The outer side of each track on a robot is open. Stones and hoses must be kept from the springs and arms in its upper half.

Datum: y along the track from its middle, z up from the ground.
- Five posts with M6 threads end in one plane, at y ±455 and ±190, z 280, and at y 0, z 208.
- The belt's outer edge lies 7 mm beyond that plane. Nothing may stick out past it.
- Turning parts come within 6 mm behind the plane. The pins of the belt's rollers, which do not turn, end only 1 mm behind it, at y ±515, z 338, and at y 584, z 145.
- The belt's inner side runs round sprockets 177 mm across at y ±645, z 270, and along the top at z 380.
- It comes off for belt work, with hand tools, and hands must not be cut on it.
- Mud, water and scrapes.
- 120 a year, for left and right together.

Only 7 mm lie between the posts and the belt's edge, so the cover is a flat sheet inside the belt's loop. With 3 mm of sheet and button heads of 3.3 mm it stays 0.7 mm inside the edge. Being flat, one blank fits left and right.

It is laser cut from 5052, which resists water and is light to lift off. The outline follows the loop with large radii and stays at least 16 mm under the belt's top run. It covers the springs, the upper part of the arms, and the larger part of the front sprocket. The rear sprocket stays more than half open, and the road wheels almost wholly, save the front one, of which over a quarter is covered. Five 6.6 mm holes meet the posts, and the edges are broken on both faces.

No need asks for an opening, and the sheet is left whole. A 12 mm slot along most of it at z 236 would part the strip under it from the four upper posts, so that the strip would hang on the post at y 0 and on its own ends. Toward the rear it would be 59 mm high and 528 mm long, with a second moment of 59 × 3³ / 12 = 133 mm⁴. Even if both ends were stiff, 100 N half-way along would bend it in by 100 × 528³ / (192 × 70000 × 133) = 8 mm, and real ends would give more. The whole sheet passes such a push to the upper posts too, the nearest of them about 110 mm away.

The ends are the weak spot. The front one reaches about 230 mm past its last post, and a hard push there can close the 6 mm gap to the sprocket.

CAD program (FreeCAD, mm):

```python
"""Side cover, lying flat: x here is the brief's y, y is its z, and z runs through the sheet."""

import math

import FreeCAD as App
import Part
from FreeCAD import Vector

CLEAR = {3: 3.4, 4: 4.5, 5: 5.5, 6: 6.6, 8: 9, 10: 11, 12: 13, 16: 18}
COVER_T = 3
COVER_OUTLINE = [(700, 275, 50), (640, 322, 80), (480, 348, 400), (-220, 364, 600), (-590, 338, 60), (-636, 280, 60), (-570, 176, 12),
                 (215, 164, 200), (490, 106, 120), (600, 116, 120), (665, 185, 200)]
COVER_POSTS = [(-455, 280), (-190, 280), (190, 280), (455, 280), (0, 208)]


def polygon(corners):
    """A face through (x, y, radius) corners."""
    points = [Vector(x, y, 0) for x, y, r in corners]
    arcs = []
    for i, (x, y, r) in enumerate(corners):
        corner = points[i]
        to_last = (points[i - 1] - corner).normalize()
        to_next = (points(i + 1) if callable(points) else points[(i + 1) % len(points)]) - corner
        to_next.normalize()
        half = to_last.getAngle(to_next) / 2
        inward = (to_last + to_next).normalize()
        setback = r / math.tan(half)
        arcs.append((corner + to_last * setback,
                     corner + inward * (r / math.sin(half) - r),
                     corner + to_next * setback))
    edges = []
    for i, (start, middle, end) in enumerate(arcs):
        edges.append(Part.LineSegment(arcs[i - 1][2], start).toShape())
        edges.append(Part.Arc(start, middle, end).toShape())
    return Part.Face(Part.Wire(edges))


def holes(points, d, reach=500):
    """Holes that run both ways from the XY plane."""
    return [Part.makeCylinder(d / 2, 2 * reach, Vector(x, y, -reach)) for x, y in points]


cover = polygon(COVER_OUTLINE).extrude(Vector(0, 0, COVER_T))
cover = cover.cut(holes(COVER_POSTS, CLEAR[6]))

result = cover
Part.show(result)
```
